- Holds a toy's three AAA cells in series, side by side, with its switch and circuit board. Cells get put in backwards; that must do no harm.
- Datum: the door's face; (across, up, depth) in mm.
- Cells: 10.5 × 44.5 at most, axes 6.9 deep. End plates 0.3 thick, 5.4 wide at each cell, with a 0.5 button for each plus and a 4 mm spring for each minus. Two plates join neighbouring cells by a bridge 2.5 to 4.9 deep; the other two each have a tail 2.4 wide, led out behind the cells.
- The door is 1.2 thick, with the foot of its face at 0 up. It is 38.6 wide at 4.5 deep and bevelled to 29.6 at its face. A hook 12 wide at its upper end reaches 2 deep, over the box's upper wall.
- Door screw M2 at (0, -3.8), with a nut. Slide switch 8.6 × 4.4 × 4.5 at (8.6, -4).
- Board 30 × 23 × 1 behind the cells, 18.4 deep; screws at (±11.8, 29.5).
- The gear case behind is 23 wide, its flat back 14.2 deep from 12.6 to 24 up. Pegs 3 across stand 0.75 out of its sides at (20.5, 21 deep). Its ribs, from -6.2 to -4.9 up, end 7 deep behind the nut and 9.3 deep behind the switch.
- 2 × 6 screws come in from both sides at (-5.5, 11.4 deep), meeting faces at ±17.85, and at (48.3, 21.6 deep), at ±19.5.
- 200,000 a year.

So many things meet here that one ABS moulding should carry them all, with the bay formed by the core and the holes in its sides by two slides.

Cells at 11 mm pitch give a tray 35.7 mm wide. Its room is 49.4 mm long: cell, spring, two plates and a button. Saddles keep the cells apart.

At each end of a cell, the plate slides down between two ribs. They stand 1.4 mm deep, 0.6 mm beyond the button, so a plus pip reaches it and the flat end of a reversed cell doesn't. Plus and minus signs are sunk 0.3 mm into the floor.

Below the bay, a step holds a hexagonal pocket 3.95 mm across flats that grips the 4 mm nut, and a close pocket for the switch. Once the box is on the gear case, the case's ribs keep both in. But an M2 nut may measure only 3.82 mm, and in a plain pocket such a one would be 0.13 mm loose and could fall out before that. Three crush ribs 0.2 mm high, on every other side of the pocket, leave 3.75 mm and so grip it too. Their ends slope toward the mouth, to let the nut in.

On the back, two pads rest on the gear case and two ears snap over its pegs. The hold is shallow, about 0.6 mm, and only has to last until the four side screws go into their lugs. Two 4.2 mm posts carry the board.

The model, in FreeCAD:

```python
"""Battery box. x is across, y is up, and z points out of the door's face, so depths are negative."""

import math
import FreeCAD as App
import Part
from FreeCAD import Vector

WALL = 1.2
DRAFT = math.tan(math.radians(1))
RIB_DRAFT = math.tan(math.radians(0.6))
PILOT_D = 1.6  # for a 2 mm tapping screw
CLEAR_D = 2.3
BOSS_D = 4.2


def polar(r, angle, about=(0, 0)):
    return about[0] + r * math.cos(math.radians(angle)), about[1] + r * math.sin(math.radians(angle))


CASE_X = 11.5
CELL_D = 10.3
CELL_PITCH = 11
CELL_DEPTH = 6.9
BAY = (2.5, 51.9)
PLUS_END = {-1: 0, 0: 1, 1: 0}  # for each cell, the end of the bay at which its plus lies
MARK = (4.4, 1, 0.3, 6.5)  # the polarity signs in the bay's floor: length, width, depth, distance from the end
BOX_X = 17.85
BOX_FLOOR = 13.4
BOX_CHIN = (-8.5, 3.5)  # the step below the door: how far down, how deep
DOOR_X = 19.3
DOOR_FACE_X = 14.8
DOOR_SCREW_UP = -3.8
SWITCH_AT = (8.6, -4)
SWITCH = (8.6, 4.4, 4.5)
NUT_POCKET = 2.2
LUG = (-5.5, -11.4)  # screws through the side covers: up, out
HOOD_LUG = (48.3, -21.6)
BOX_PEG = (20.5, -21)
BOX_PEG_D = 3
BOX_PADS = (8, 13.5, 22, 0.75)  # lie on the back of the case: across, from, to, height
BOARD_UP, BOARD_DEPTH = 38.3, 18.4
BOARD_HOLES = [(-11.8, -8.8), (11.8, -8.8)]
STRIP = 0.3  # battery contacts
CONTACT_W = 5.4
CONTACT_RIB = (1.3, 1.4, 7.2, 2.2)  # beside each contact, 0.6 proud of its button, so that only a plus pip reaches it: width, depth, height, height of the sill
BARB = (0.08, 0.7, 1.7)  # on both edges: height, start, end
TAIL = (2.4, 4.4, 1)  # width, length, hole for the lead
FLANK_X = 20.7


def cornered(corners):
    return [(c[0], c[1], c[2] if len(c) > 2 else 0) for c in corners]


def inward(corners):
    """The normal of each side, pointing into the outline, which runs counterclockwise."""
    return [Vector(a[1] - b[1], b[0] - a[0], 0).normalize() for a, b in zip(corners, corners[1:] + corners[:1])]


def inset(corners, by):
    """The convex outline moved inward, by one size or by one for each side."""
    corners = cornered(corners)
    by = by if isinstance(by, list) else [by] * len(corners)
    normals, moved = inward(corners), []
    for k, (u, v, r) in enumerate(corners):
        m, n = normals[k - 1], normals[k]
        cross = m.x * n.y - m.y * n.x
        radius = r and max(r - min(by[k - 1], by[k]), 0.3)
        moved.append((u + (by[k - 1] * n.y - by[k] * m.y) / cross, v + (by[k] * m.x - by[k - 1] * n.x) / cross, radius))
    return moved


def outline(corners, height):
    """A closed wire through the corners, rounded where they have a radius."""
    corners, ends = cornered(corners), []
    for k, (u, v, r) in enumerate(corners):
        p = Vector(u, v, height)
        if not r:
            ends.append((p, None, p))
            continue
        before, after = corners[k - 1], corners[(k + 1) % len(corners)]
        a = (Vector(before[0], before[1], height) - p).normalize()
        b = (Vector(after[0], after[1], height) - p).normalize()
        half = math.acos(a.dot(b)) / 2
        reach = r / math.tan(half)
        ends.append((p + a * reach, p + (a + b).normalize() * (r / math.sin(half) - r), p + b * reach))
    edges = []
    for (first, middle, last), (following, _, _) in zip(ends, ends[1:] + ends[:1]):
        if middle is not None:
            edges.append(Part.Arc(first, middle, last).toShape())
        edges.append(Part.LineSegment(last, following).toShape())
    return Part.Wire(edges)


def lofted(rows):
    """A solid through rows of (height, outline)."""
    return Part.makeLoft([outline(corners, height) for height, corners in rows], True, True)


def mound(corners, foot, top, wall=0):
    """A drafted body that stands on its outline. With a wall: the room inside it."""
    base = inset(corners, wall) if wall else corners
    start, end = foot - bool(wall), top - wall
    return lofted([(x, inset(base, DRAFT * (x - foot))) for x in (start, end)])


def rib(corners, root, tip):
    """An extrusion that narrows from its root to its tip."""
    return lofted([(root, inset(corners, 0)), (tip, inset(corners, RIB_DRAFT * abs(tip - root)))])


def slab(corners, start, end):
    return Part.Face(outline(corners, start)).extrude(Vector(0, 0, end - start))


def opening(corners, start, end):
    """A cut with draft, which has its outline at end and grows toward start."""
    return lofted([(start, inset(corners, -RIB_DRAFT * abs(end - start))), (end, inset(corners, 0))])


def box(u0, u1, v0, v1, r=0):
    return [(u0, v0, r), (u1, v0, r), (u1, v1, r), (u0, v1, r)]


def boss(d, root, tip):
    """A round post, or the pin that cores a hole: d at its tip, with draft."""
    axis = tip - root
    return Part.makeCone(d / 2 + RIB_DRAFT * axis.Length, d / 2, axis.Length, root, axis)


def rod(d, start, end):
    axis = end - start
    return Part.makeCylinder(d / 2, axis.Length, start, axis)


def pilot(mouth, floor, d=PILOT_D):
    """A cored hole with draft and a lead-in at its mouth, for a tapping screw."""
    way = (floor - mouth).normalize()
    start = mouth - way * 0.05
    return boss(d, start, floor).fuse(Part.makeCone(d / 2 + 0.4, d / 2 - 0.05, 0.45, start, way))


def back_section(wall, low, high, floor):
    """The door's bevelled section, less a wall, between two heights."""
    face = [(-DOOR_X - 0.2, floor), (DOOR_X + 0.2, floor), (DOOR_X, -4.5, 2), (DOOR_FACE_X, 0, 2), (-DOOR_FACE_X, 0, 2), (-DOOR_X, -4.5, 2)]
    return slab(inset(face, [0] + [wall] * 5), -high, -low).rotated(Vector(0, 0, 0), Vector(1, 0, 0), 90)


def contact_places():
    """(is a link, across, up, turn): the cells lie in series from the plus terminal at the bottom to the minus terminal at the top."""
    return [(False, -CELL_PITCH, BAY[0], 0), (True, -CELL_PITCH / 2, BAY[1], 180), (True, CELL_PITCH / 2, BAY[0], 0), (False, CELL_PITCH, BAY[1], 180)]


def tail_slots():
    """In the bay's floor, for the terminals' tails"""
    half, floor = TAIL[0] / 2 + 0.3, -BOX_FLOOR + WALL
    return [slab(box(across - half, across + half, *sorted((up, up + (-1.1 if turn else 1.1)))), floor - 2, floor) for link, across, up, turn in contact_places() if not link]


def box_tray(wall=0):
    low, high = BAY[0] - WALL + wall, BAY[1] + WALL - wall
    if wall:
        return opening(box(-BOX_X + wall + 0.1, BOX_X - wall - 0.1, low, high), 0, -BOX_FLOOR + wall)
    return rib(box(-BOX_X, BOX_X, low - 0.22, high + 0.22), -BOX_FLOOR, 0)


def box_chin(wall=0):
    return mound(box(-BOX_X, BOX_X, BOX_CHIN[0], BAY[0] - 0.1), -BOX_FLOOR, -BOX_CHIN[1], wall)


def lug_holes(side):
    return [
        pilot(Vector(side * BOX_X, *LUG), Vector(side * 13.2, *LUG)),
        pilot(Vector(side * (FLANK_X - WALL), *HOOD_LUG), Vector(side * 15, *HOOD_LUG)),
        rod(BOX_PEG_D + 0.1, Vector(side * CASE_X, *BOX_PEG), Vector(side * (CASE_X + 2), *BOX_PEG)),
    ]


floor, face = -BOX_FLOOR + WALL, -BOX_CHIN[1] - WALL
bay = box_tray().common(back_section(WALL + 0.3, -20, 60, -20))
bay = bay.fuse(box_chin().common(back_section(WALL + 0.2, -20, 60, -20)))
bay = bay.cut([box_tray(WALL), box_chin(WALL), slab(box(-6.4, 6.4, BAY[1] - 1, BAY[1] + 2), -2.2, 0)])
bay = bay.cut(slab(box(-BOX_X, BOX_X, BAY[0] + 0.5, BAY[1] - 0.5), -5, 0))

for up in (BAY[0] + 10, BAY[1] - 11):  # saddles for the cells
    saddle = slab(box(-BOX_X + 0.8, BOX_X - 0.8, up, up + 1.3), floor - 0.2, floor + 2.4)
    cells = [rod(CELL_D + 0.3, Vector(k * CELL_PITCH, 0, -CELL_DEPTH), Vector(k * CELL_PITCH, 60, -CELL_DEPTH)) for k in (-1, 0, 1)]
    bay = bay.fuse(saddle.cut(cells))

wide, deep, high, sill = CONTACT_RIB
half = CONTACT_W / 2 + BARB[0] - 0.03
long, stroke, sunk, away = MARK
for cell, plus in PLUS_END.items():  # at both ends of each cell: two ribs and a sill that hold the contact, and the sign of its pole
    for end, way in enumerate((1, -1)):
        x = cell * CELL_PITCH

        def span(a, b):
            return sorted((BAY[end] + way * a, BAY[end] + way * b))

        bay = bay.fuse(rib(box(x - half - wide, x + half + wide, *span(-0.5, deep + 0.05)), floor - 0.2, floor + high))
        bay = bay.cut([
            slab(box(x - half, x + half, *span(0, STRIP + 0.08)), floor, floor + sill),
            opening(box(x - half, x + half, *span(0, 2)), floor + high + 0.1, floor + sill),
        ])
        for u, v in ((long, stroke), (stroke, long))[:1 + (end == plus)]:
            bay = bay.cut(slab(box(x - u / 2, x + u / 2, *span(away - v / 2, away + v / 2)), floor - sunk, floor + 0.1))
bay = bay.cut(tail_slots())

# Pockets that grip the door's nut and the switch
bay = bay.fuse(slab(box(-3.4, SWITCH_AT[0], BOX_CHIN[0] + 0.7, DOOR_SCREW_UP + 3.1), face + 0.2, face - NUT_POCKET))
bay = bay.cut([
    slab([polar(2.28, 60 * k, (0, DOOR_SCREW_UP)) for k in range(6)], face, face - 3),
    rod(CLEAR_D, Vector(0, DOOR_SCREW_UP, face - 1), Vector(0, DOOR_SCREW_UP, 0)),
])
for angle in (30, 150, 270):  # crush ribs, 0.2 proud of every other side, with a lead-in: they grip the smallest nut too
    at = polar(2.07, angle, (0, DOOR_SCREW_UP))
    bay = bay.fuse([
        boss(0.6, Vector(*at, face + 0.1), Vector(*at, face - 1)),
        Part.makeCone(0.3, 0.05, 0.6, Vector(*at, face - 1), Vector(0, 0, -1)),
    ])
(x, up), (long, wide, _) = SWITCH_AT, SWITCH
bay = bay.fuse(slab(box(x - long / 2 - 1.1, BOX_X - 0.6, BOX_CHIN[0] + 0.7, up + wide / 2 + 1.1), face + 0.2, face - 2.9))
bay = bay.cut([
    slab(inset(box(x - long / 2, x + long / 2, up - wide / 2, up + wide / 2), 0.02), face, face - 5),
    slab(box(x - 2.5, x + 2.5, up - 1.25, up + 1.25), face - 1, 0),
])

# Ears and pads that seat it on the gear case, lugs for the screws of the side covers and the hood, posts for the board
for side in (1, -1):
    (up, out), (across, low, high, pad) = BOX_PEG, BOX_PADS
    ear = [(-BOX_FLOOR + 0.2, 0.05, 1.45, 3.2), (out - 2.4, 0.15, 1.35, 3.1), (out - 4, 0.8, 1.33, 3)]  # (out, inside, outside, half width): its tip is a ramp
    bay = bay.fuse(lofted([(z, box(*sorted((side * (CASE_X + a), side * (CASE_X + b))), up - half, up + half)) for z, a, b, half in ear]))
    bay = bay.fuse(slab(box(side * across - 0.5, side * across + 0.5, low, high), -BOX_FLOOR + 0.2, -BOX_FLOOR - pad))
    bay = bay.fuse(rib(box(*sorted((side * 13.3, side * (BOX_X - 0.5))), LUG[0] - 2.3, LUG[0] + 2.2), face + 0.2, -BOX_FLOOR - 0.3))
    bay = bay.fuse(rib(box(*sorted((side * 15.15, side * (FLANK_X - WALL))), HOOD_LUG[0] - 2.3, HOOD_LUG[0] + 2.3), -BOX_FLOOR + 0.2, HOOD_LUG[1] - 2.3))
    bay = bay.cut(lug_holes(side))
for across, up in BOARD_HOLES:
    at = (across, BOARD_UP + up)
    bay = bay.fuse(boss(BOSS_D, Vector(*at, floor - 0.5), Vector(*at, -BOARD_DEPTH)))
    bay = bay.cut(pilot(Vector(*at, -BOARD_DEPTH), Vector(*at, -BOX_FLOOR + 1.5)))

result = bay.removeSplitter()
Part.show(result)
```
